- The part carries the thrust of a hydraulic post into a side beam that runs beside it.
- Datum: the post's axis, at the height of the beam's top face; x points outboard.
- Beam: 25 mm square tube with 3 mm corner radii, its centre line at x = -53.5. It has M8 bolts at y = ±46.
- Post: the rod is 25 mm, with a 19.9 mm end that passes down through this part. Its shoulder rests on top.
- Below: a round steel boss, 36 mm outside and 20 mm bore, on the same axis. It takes the rod's end and becomes one with this part.
- Load: 2,413 N downward at most.
- On one of the two in each machine, an earth wire with an M4 ring terminal ends on the underside.
- Damp, dusty sites. 20 a year.

The post pushes down beside the beam, so the plate is a short cantilever. It tips over the edge of the tube's flat top, at x = -44. There the moment is 2,413 × 44 = 106 N m. A plate 120 mm wide and 8 mm thick has 120 × 8² / 6 = 1,280 mm³, which gives 83 MPa, well inside S235.

The moment falls toward the post, so the outline narrows from 120 mm at the beam to a rounded nose 44 mm wide.

Laser cutting gives the outline and three holes in one go: 20.5 mm for the rod's end and two of 9 mm for the bolts. The earth wire's hole is drawn at its thread's full 4 mm and stays out of the cutting file. It is drilled 3.3 mm, too small to cut cleanly in 8 mm plate, and tapped M4. The boss is welded underneath, and the two are painted together. Two places are kept free of paint: the earth thread with a 10 mm spot round it on the underside, so that the terminal meets bare steel, and the boss's bore, where the rod's end has only 0.05 mm to spare on each side. Bare steel rusts on damp sites, so the bore is greased before the rod's end goes in, and the spot once the terminal is screwed tight.

The part in OpenSCAD (millimetres):

```openscad
// Foot plate. Drawn about the post's axis.

$fn = 96;

CLEAR_8 = 9;  // clearance hole
TUBE = 25;
BEAM_X = 328.5;
BEAM_OUT = BEAM_X + TUBE / 2;
BRIDGE_BOLT_Y = 46;
FOOT_T = 8;
FOOT_IN = 313;
FOOT_WIDE = 60;
FOOT_NOSE = 22;
FOOT_EARTH = [-25, 28];  // from the post's axis
POST_X = 382;
ROD_SPIGOT = 20;
eps = 0.01;

function xy(c) = [c[0], c[1]];
function unit(v) = v / norm(v);

// Arc of radius r at the convex corner p, from the side of a to the side of b.
function corner_arc(a, p, b, r) =
    let (
        u = unit(a - p),
        v = unit(b - p),
        half = acos(u * v) / 2,
        centre = p + unit(u + v) * r / sin(half),
        first = p + u * r / tan(half) - centre,
        start = atan2(first[1], first[0]),
        sweep = 180 - 2 * half,
        steps = ceil($fn * sweep / 360)
    )
    [for (i = [0 : steps])
        let (t = start + sweep * i / steps)
        centre + r * [cos(t), sin(t)]];

// A convex face from counterclockwise corners [x, y, radius].
module outline(corners) {
    n = len(corners);
    polygon([
        for (i = [0 : n - 1])
            each corner_arc(
                xy(corners[(i + n - 1) % n]),
                xy(corners[i]),
                xy(corners[(i + 1) % n]),
                corners[i][2]
            )
    ]);
}

// A flat piece from z = 0 up, with through holes [x, y, d].
module plate(corners, thickness, holes = []) {
    difference() {
        linear_extrude(thickness)
            outline(corners);
        for (h = holes)
            translate([h[0], h[1], -eps])
                cylinder(d = h[2], h = thickness + 2 * eps);
    }
}

inner = FOOT_IN - POST_X;
knee = BEAM_OUT - POST_X;
corners = [
    [inner, -FOOT_WIDE, 6],
    [knee, -FOOT_WIDE, 6],
    [FOOT_NOSE, -FOOT_NOSE, 12],
    [FOOT_NOSE, FOOT_NOSE, 12],
    [knee, FOOT_WIDE, 6],
    [inner, FOOT_WIDE, 6]
];

plate(corners, FOOT_T, [
    [0, 0, ROD_SPIGOT + 0.5],
    [FOOT_EARTH[0], FOOT_EARTH[1], 4],
    for (y = [-BRIDGE_BOLT_Y, BRIDGE_BOLT_Y]) [BEAM_X - POST_X, y, CLEAR_8]
]);
```
